Design one blade of a two-blade folding propeller that turns clockwise seen from above, at 3,800 rpm in hover and 6,000 rpm at most, where the pair lifts 39 N; in hover the pair lifts 15 N. It swings on a 5 mm steel pin 24 mm from the shaft, between two nylon washers of 10 mm diameter, 1 mm thick, which a 40 N spring closes on its root with their faces 5 mm apart. Both blades fold to the same side, one forward and one back, so each must fold at least 85 degrees either way by hand. Under the lower washer lies the hub, 18 mm wide and 30 mm round the shaft, and on the upper one a strap 14 mm wide that runs from pin to pin. The next propeller's shaft is 595 mm away, it flies outdoors from grass, and 1,800 blades of this hand are needed a year.

At 1,800 a year a mould pays, and it gives twist and section without further work. I use glass-filled nylon, PA6-GF30. The tip is 236 mm from the shaft, the widest chord 45 mm, and the twist follows a pitch of about 170 mm. The edges are at least 0.9 mm thick, so that they fill.

The blade weighs about 19 g, with its centre 103 mm out. At 6,000 rpm it pulls with 0.019 x 0.103 x 628² = 770 N. On the pin that is 770 / (5 x 5) = 31 MPa. The root is a 19 mm disc, 5 mm thick, with a 5.3 mm hole.

The neck just outside the disc is the weak spot. Lift bends it with about 35 MPa in hover, and about 90 MPa at full thrust if the blade stayed straight. The outward pull adds 770 / 55 = 14 MPa of its own on the neck's 55 mm², which would make 104 MPa, and damp PA6-GF30 breaks at about 110. The outward pull relieves the bending as the blade bends up, but by how much needs a spin test.

The model, in build123d:

```python
"""Blade CW."""

from build123d import *

PIVOT_R = 24
ROOT_T = 5
ROOT_D = 19
ROOT_HOLE, GATE_FLAT = 5.3, 0.3
BLADE_LAND = 0.9  # edges are thicker than an aerofoil's
BLADE_NECK = ((29, 6.5, -6.5, 0, 0, 4.8, 0), (36, 8, -9, 0.8, -1.2, 4.6, 0.2), (46, 10, -18.5, 4.2, -6, 4.2, 1), (58, 11.5, -29.5, 7.5, -11, 3.6, 2))
BLADE_SPAN = (BLADE_NECK[-1], (85, 12, -27.5, 6.5, -6.5, 3.2, 1.8), (120, 11.5, -23.5, 4.7, -3.4, 2.8, 1.4), (155, 10, -19, 3.4, -1.7, 2.3, 1.1),
              (190, 8, -15, 2.5, -0.8, 1.9, 0.8), (222, 5.5, -11.5, 1.7, -0.4, 1.5, 0.5))
BLADE_TIP = (BLADE_SPAN[-1], (236, 0.5, -4.5, 1, 0.4, 1.1, 0.1))


def turned(points, axis=Axis.Z):
    """A solid of revolution: points are (radius, z) about Z, or (x, radius) about X."""
    with BuildPart() as body:
        with BuildSketch(Plane.XZ):
            Polygon(*points, align=None)
        revolve(axis=axis)
    return body.part


def camber_line(row):
    """(across, height, thickness) from the leading edge to the trailing edge."""
    _, lead, trail, lead_z, trail_z, thick, camber = row
    chord = ((0, 0), (0.05, 0.45), (0.15, 0.82), (0.33, 1), (0.55, 0.85), (0.8, 0.45), (1, 0))
    land = max(BLADE_LAND, 0.3 * thick)
    return [(lead + (trail - lead) * u, lead_z + (trail_z - lead_z) * u + 4 * camber * u * (1 - u), land + (thick - land) * full) for u, full in chord]


def blade_section(row):
    top, bottom = ([(y, z + side * t / 2) for y, z, t in camber_line(row)] for side in (1, -1))
    with BuildSketch(Plane.YZ.offset(row[0] - PIVOT_R)) as section:
        with BuildLine():
            Spline(*top)
            Line(top[-1], bottom[-1])
            Spline(*bottom[::-1])
            Line(bottom[0], top[0])
        make_face()
    return section.sketch.face()


def make_blade_ccw():
    """The pivot is the origin, and the leading edge lies toward +y."""
    r, h = ROOT_D / 2, ROOT_T / 2
    with BuildPart() as blade:
        for rows in (BLADE_NECK, BLADE_SPAN, BLADE_TIP):
            loft([blade_section(row) for row in rows])
        add(turned([(ROOT_HOLE / 2, -h), (r - 0.15, -h), (r, 0), (r - 0.15, h), (ROOT_HOLE / 2, h)]))
        split(bisect_by=Plane.YZ.offset(GATE_FLAT - r))
    return blade.part


with BuildPart() as blade:
    mirror(make_blade_ccw(), about=Plane.XZ)

result = blade.part
```
